Two pillars carry a delivery robot's head. This part ties their tops together and carries the head's shells. Datum: x from the middle, y rearward from the pillars' middle, z along the pillars.
- Pillar cores have outer faces at x = ±240 and inner faces at ±220, and end at z = 800. M5 threads are at y = 1 and 17, z = 784.
- The head's inner faces lie at x = ±247 and ±219 beside the cores, and at z = 799 between them.
- The front shell's bosses end at y = -16, x = ±130, z = 824; their 3.5 mm screws are driven from behind.
- The rear shell seats at y = 34, x = ±152, z = 824, with M4 screws from behind.
- A camera bracket stands on z = 809, with M4 screws from above at (-30, 12) and (-44, 12).
- A 150 N sideways shove on one pillar must be shared by both. 3,000 a year.

Only 1 mm is free between the cores' inner faces and the head, but 7 mm outside. The legs therefore go down the outer faces: 3 mm of steel plus a 2.75 mm button head fits.

The part is one piece of zinc-plated DC01, laser-cut and bent. The web lies at z = 806 to 809, above the cores' ends. Legs 32 mm wide turn down at its ends. Half of the shove, 75 N, acts 23.5 mm below the web's middle and bends a 32 x 3 mm leg to about 37 MPa.

Between x = ±165 the web widens to 50 mm, and its edges turn up to z = 834 as flanges. These stiffen the bar and put a seat exactly where each shell needs one. The rear flange takes clinch nuts for the rear shell, and has 9 mm holes in line with the front screws, so a driver passes through. Two more nut holes in the web take the camera bracket.

CAD program (build123d, mm):

```python
"""Crossbar."""

import math
from build123d import *

FAR = 700  # cutters reach this far
CLEAR = {3: 3.4, 4: 4.5, 5: 5.5, 6: 6.6, 8: 9}  # ISO 273 clearance holes
CLINCH = {4: (5.4, 7.9, 2), 6: (8.7, 11, 4)}  # self-clinching nuts: hole, body, height
CORE_X = 230
CORE = (20, 60)
CORE_OUT = CORE_X + CORE[0] / 2
BAR_T, BAR_Z, BAR_Y, BAR_TOP, BAR_HALF, BAR_LEG, BAR_BOLTS, BAR_BOLT_Z = 3, 806, (-16, 34), 834, 165, 32, (1, 17), 784
HEAD_FRONT = (130, 824)
HEAD_LOW = (152, 824)
EYE_FOOT = (-30, -44)


def both_sides(corners):
    """Corners on the left, then their mirror images on the right."""
    return [*corners, *[(-c[0], *c[1:]) for c in corners[::-1]]]


def outline(corners):
    """A flat face from corners (x, y) or (x, y, radius)."""
    arcs = []
    for before, corner, after in zip([corners[-1], *corners], corners, [*corners[1:], corners[0]]):
        at, r = Vector(corner[:2]), corner[2] if len(corner) > 2 else 0
        a, b = (Vector(before[:2]) - at).normalized(), (Vector(after[:2]) - at).normalized()
        half = math.radians(a.get_angle(b)) / 2
        arcs.append((at + a * r / math.tan(half), at + (a + b).normalized() * (r / math.sin(half) - r), at + b * r / math.tan(half)) if r else (at,))
    edges = [Edge.make_three_point_arc(*arc) for arc in arcs if len(arc) == 3]
    face = Face(Wire(edges + [Edge.make_line(p[-1], q[0]) for p, q in zip(arcs, arcs[1:] + arcs[:1])]))
    return face if face.normal_at().Z > 0 else -face


def bent(line, t, r=None):
    """The section of a sheet of thickness t, bent along this middle line with the inside radius r."""
    r, points = r or t, [Vector(p) for p in line]
    ways = [(b - a).normalized() for a, b in zip(points, points[1:])]
    flanks = {1: [], -1: []}
    for at, a, b in zip(points, ways[:1] + ways, ways + ways[-1:]):
        mitre, turn = Vector(0, 0, 1).cross(a + b) / (1 + a.dot(b)), a.cross(b).Z
        for side, flank in flanks.items():
            corner = at + mitre * side * t / 2
            flank.append((corner.X, corner.Y, 0 if abs(turn) < 1e-6 else r if turn * side > 0 else r + t))
    return outline(flanks[-1] + flanks[1][::-1])


def holes(plane, d, points, depth=FAR):
    """Drills at these points of a plane, to both sides."""
    return [plane * Solid.make_cylinder(d / 2, 2 * depth, Plane((u, v, -depth))) for u, v in points]


CORE_BAR_HOLES = [(y, BAR_BOLT_Z) for y in BAR_BOLTS]
EYE_FOOT_HOLES = [(x, 12) for x in EYE_FOOT]

mid = BAR_Z + BAR_T / 2
with BuildPart() as bar:
    with BuildSketch(Plane.XZ.offset(-sum(BAR_Y) / 2)):  # legs down the outer faces of the cores
        add(bent(both_sides([(CORE_OUT + BAR_T / 2, BAR_BOLT_Z - 10), (CORE_OUT + BAR_T / 2, mid)]), BAR_T, 4))
    extrude(amount=BAR_LEG / 2, both=True)
    with BuildSketch(Plane.YZ):  # flanges for the head's shells
        add(bent([(BAR_Y[0] + BAR_T / 2, BAR_TOP), (BAR_Y[0] + BAR_T / 2, mid), (BAR_Y[1] - BAR_T / 2, mid), (BAR_Y[1] - BAR_T / 2, BAR_TOP)], BAR_T, 4))
    extrude(amount=BAR_HALF, both=True)
    add(holes(Plane.XZ.offset(-BAR_Y[0]), 4, both_sides([HEAD_FRONT]), 5) + holes(Plane.XY, CLINCH[4][0], EYE_FOOT_HOLES, 2 * FAR), mode=Mode.SUBTRACT)
    add(holes(Plane.YZ, CLEAR[5], CORE_BAR_HOLES), mode=Mode.SUBTRACT)
    rear = Plane.XZ.offset(-BAR_Y[1])
    add(holes(rear, CLINCH[4][0], both_sides([HEAD_LOW]), 5) + holes(rear, 9, both_sides([HEAD_FRONT]), 5), mode=Mode.SUBTRACT)  # nuts, and the driver's way to the front screws

result = bar.part
```
